A drone's battery feeds its power board through two screw terminals that stand close together. A part is needed that keeps plus and minus apart, even if a cable is pulled or a screw works loose.

Datum: midway between the terminals, on the board's surface; y is the way the cables leave.
- Terminals: 12 mm across, 8 mm high, at x = ±8 mm.
- On each lies a ring lug, 12 mm across and 1.5 mm thick. Its barrel is 8.2 mm across, runs from y = 12 to 24 mm, and is centred 12 mm above the board.
- The lugs must press metal to metal on the terminals, and must not turn when their M5 screws are tightened.
- Other connectors come within 9.2 mm of each terminal's centre. A deck lies 30 mm above the board.
- Up to 200 A for seconds; vibration.
- No extra screws. 2,000 a year.

Beside 200 A the guard must insulate and not feed a fire, so it is moulded in a flame-retardant V0 grade of glass-filled nylon.

It drops over both terminals before the lugs go on. Its deck ends 7.8 mm above the board and the terminals 8 mm, so the lugs clamp metal alone. Their barrels hang down to 7.9 mm and trap the guard with 0.1 mm of play. It needs no screw of its own.

A 2 mm middle wall rises to 18 mm, above the barrels' tops at 16.1 mm. It also reaches down to the board between the terminals. The lugs are 4 mm apart, which leaves 1 mm on either side of it.

An outer cheek stands 0.3 mm beside each barrel at its widest, so the lug at x = 8 mm stops against it almost at once when its screw is tightened. The lug at x = -8 mm turns the other way, toward the middle wall, which is 3 mm off and would stop it only after 7°. Lay that lug against the wall before its screw is tightened. Round the terminals the deck has a radius of 8.2 mm, 1 mm short of the nearest connector.

CAD program (FreeCAD, mm):

```python
"""Terminal guard. It drops over both terminals and lies trapped under the lugs. Its middle wall parts plus from minus, and the outer ones keep a lug from turning away."""

import math
import FreeCAD as App
import Part
from FreeCAD import Vector

DRAFT = 1
BOARD_PADS = {"plus": (-8, 48), "minus": (8, 48)}  # the terminals' places on the power board; here y counts from their centres, so only x is used
TERMINAL_D = 12
TERMINAL_H = 8
LUG_L = 24
GUARD_T, GUARD_WALL, GUARD_H, GUARD_HALF, GUARD_PLAY, LUG_BARREL_D = 1.8, 2, 18, 14.4, 0.2, 8.2  # the guard between and beside the battery's lugs


def tan(degrees):
    return math.tan(math.radians(degrees))


def oblong(x0, x1, y0, y1, z):
    return Part.makePolygon([Vector(x0, y0, z), Vector(x1, y0, z), Vector(x1, y1, z), Vector(x0, y1, z), Vector(x0, y0, z)])


def drafted(x0, x1, y0, y1, z0, z1, draft=DRAFT):
    """An oblong at z0 that narrows toward z1."""
    by = abs(z1 - z0) * tan(draft)
    return Part.makeLoft([oblong(x0, x1, y0, y1, z0), oblong(x0 + by, x1 - by, y0 + by, y1 - by, z1)], True, True)


def peg(d, x, z0, z1, draft=DRAFT):
    """A round boss or core pin, d across at z0, that narrows toward z1."""
    return Part.makeCone(d / 2, d / 2 - (z1 - z0) * tan(draft), z1 - z0, Vector(x, 0, z0))


GUARD_TOP, GUARD_END = TERMINAL_H - GUARD_PLAY, LUG_L + 2


def guard_holes():
    return [peg(TERMINAL_D + GUARD_PLAY + 0.1, x, GUARD_TOP - GUARD_T, GUARD_TOP) for x, _ in BOARD_PADS.values()]


x, under, end = BOARD_PADS["minus"][0], GUARD_TOP - GUARD_T, TERMINAL_D / 2 + 2.2

# The plate: a slot around the terminals, run into an oblong under the lugs
meet = math.sqrt(end**2 - (GUARD_HALF - x) ** 2)
a, b = Vector(-x, -end, under), Vector(x, -end, under)
c, d = Vector(GUARD_HALF, meet, under), Vector(GUARD_HALF, GUARD_END, under)
e, f = Vector(-GUARD_HALF, GUARD_END, under), Vector(-GUARD_HALF, meet, under)
outline = Part.Wire([
    Part.LineSegment(a, b).toShape(),
    Part.Arc(b, Vector(x + end, 0, under), c).toShape(),
    Part.LineSegment(c, d).toShape(),
    Part.LineSegment(d, e).toShape(),
    Part.LineSegment(e, f).toShape(),
    Part.Arc(f, Vector(-x - end, 0, under), a).toShape(),
])
plate = Part.Face(outline).extrude(Vector(0, 0, GUARD_T))

walls = [
    drafted(-GUARD_WALL / 2, GUARD_WALL / 2, -end, GUARD_END, GUARD_TOP, GUARD_H),
    drafted(-GUARD_WALL / 2, GUARD_WALL / 2, -end, LUG_L / 2, under, 0),
]
cheek = x + LUG_BARREL_D / 2 + GUARD_PLAY
for x0, x1 in [(cheek, GUARD_HALF), (-GUARD_HALF, -cheek)]:
    walls.append(drafted(x0, x1, LUG_L / 2, GUARD_END, GUARD_TOP, TERMINAL_H + LUG_BARREL_D - 1))

guard = plate.multiFuse(walls)
for hole in guard_holes():
    guard = guard.cut(hole)

result = guard.removeSplitter()
Part.show(result)
```
